A 38 kg spraying drone lands on two skids; this is the right one. It lies in a plane that leans 10° inboard going up and toes in 1.3° toward the nose. In that plane u runs aft and v up, from the centre line of the feet.

- Two sockets under the frame take its ends. Their axes meet the frame at (-209, 289) and (233, 355) mm and spread 20° fore and aft going down. The sockets are bored 21.4 mm at the mouth and 20.7 mm at the floor, which is 12 mm from the frame; M4 cross bolts sit 24 and 39 mm from the frame.
- Two rubber feet, 77 mm long, 37 mm across and 19.5 mm in bore, sit at u = -187 and 251 mm.
- A tee with a 21 mm bore and an M3 cross screw grips the front leg at (-252, 172) mm and ties it to the other skid.
- Hard landing: 560 N up at each foot.
- It must stand over ridges 80 mm high between its feet, in mud and fertiliser.

One bent tube can be both legs and the runner, with no joint near the ground. I use 6061-T6, 20.6 mm across with a 1.5 mm wall. That fits sockets and tee with a little play and stretches the rubber feet by about 1 mm, so they stay put.

The worst bending is at the front knee, 97 mm ahead of the foot: 560 N x 97 mm = 54 N·m. Over 403 mm³ that is about 135 MPa, half of the alloy's yield.

Between the feet the tube rises 86 mm in an arch. With the feet's height, that leaves 93 mm over the ground. All bends have the same 46 mm radius, so one bending die makes the whole skid. The tube is bent in the softer T4 temper, then aged to T6 and powder coated. The last 10 mm at each end are masked: the coat adds 0.12 to 0.2 mm to the diameter, and at the socket's floor the play is only 0.07 mm. A coated end would stick 2 to 6 mm short, and its bolt holes would miss.

The cross holes are drilled in a jig after bending, since their angles depend on the finished shape. A 0.8 mm chamfer lets each end seat on the socket's floor.

The part in CadQuery (millimetres):

```python
"""Right skid."""

from math import cos, radians, sin, tan
import cadquery as cq

CLEAR = {3: 3.4, 4: 4.5, 5: 5.5, 6: 6.6}  # ISO 273 clearance holes
NOSE_LAND_Z, TAIL_LAND_Z = 303, 368
SKID_D, SKID_WALL, SKID_BEND_R = 20.637, 1.5, 46
SKID_LEAN, SKID_TOE, LEG_RAKE = 10, 1.3, 20
FOOT_D = 37
KNEE, TOE_U, ARCH_U, ARCH_V, HEEL_U = (-288, 72), -251, (-130, -52, 103, 189), 86, 362
LEG_SHORT = 12  # the tube ends this far from the frame
SKID_CHAMFER = 0.8
LEG_BOLTS = (24, 39)
CROSSBAR_Z = 188

# The aircraft's vertical and crossbar directions, seen from the leaning, toed skid
lean, toe = radians(SKID_LEAN), radians(SKID_TOE)
UP = cq.Vector(-sin(lean), 0, cos(lean))
CROSSBAR = cq.Vector(cos(toe) * cos(lean), -sin(toe), cos(toe) * sin(lean))


def on_leg(end, z):
    """The point of the front or rear leg's axis at the height z."""
    u, v = KNEE if end < 0 else (HEEL_U, 0)
    up = (z - FOOT_D / 2) / cos(radians(SKID_LEAN))
    return cq.Vector(0, u - end * (up - v) * tan(radians(LEG_RAKE)), up)


def leg_down(end):
    """The way down the front or rear leg."""
    return cq.Vector(0, end * sin(radians(LEG_RAKE)), -cos(radians(LEG_RAKE)))


LEG_TOPS = {-1: on_leg(-1, NOSE_LAND_Z), 1: on_leg(1, TAIL_LAND_Z)}


def skid_corners():
    """The centre line's corners, from the front leg's top to the rear leg's."""
    front, rear = [LEG_TOPS[end] + leg_down(end) * LEG_SHORT for end in (-1, 1)]
    middle = [KNEE, (TOE_U, 0), *zip(ARCH_U, (0, ARCH_V, ARCH_V, 0)), (HEEL_U, 0)]
    return [front, *[cq.Vector(0, u, v) for u, v in middle], rear]


def skid_holes():
    """(middle, way, diameter)"""
    bolts = [
        (LEG_TOPS[end] + leg_down(end) * down, UP.cross(leg_down(end)), CLEAR[4])
        for end in (-1, 1)
        for down in LEG_BOLTS
    ]
    # cross screw through the leg and the crossbar's tee
    pin = (on_leg(-1, CROSSBAR_Z), CROSSBAR.cross(leg_down(-1)), CLEAR[3])
    return [*bolts, pin]


corners = skid_corners()
path = cq.Wire.makePolygon(corners).fillet(SKID_BEND_R)
start = corners[0]

tube = (
    cq.Workplane(cq.Plane(origin=start, xDir=(-1, 0, 0), normal=corners[1] - start))
    .circle(SKID_D / 2)
    .circle(SKID_D / 2 - SKID_WALL)
    .sweep(path)
)
rims = [end.outerWire().Edges()[0] for end in tube.faces("%PLANE").vals()]
tube = tube.newObject(rims).chamfer(SKID_CHAMFER)

for at, way, d in skid_holes():
    hole = cq.Workplane(cq.Plane(origin=at, normal=way)).circle(d / 2).extrude(SKID_D, both=True)
    tube = tube.cut(hole)

result = tube
```
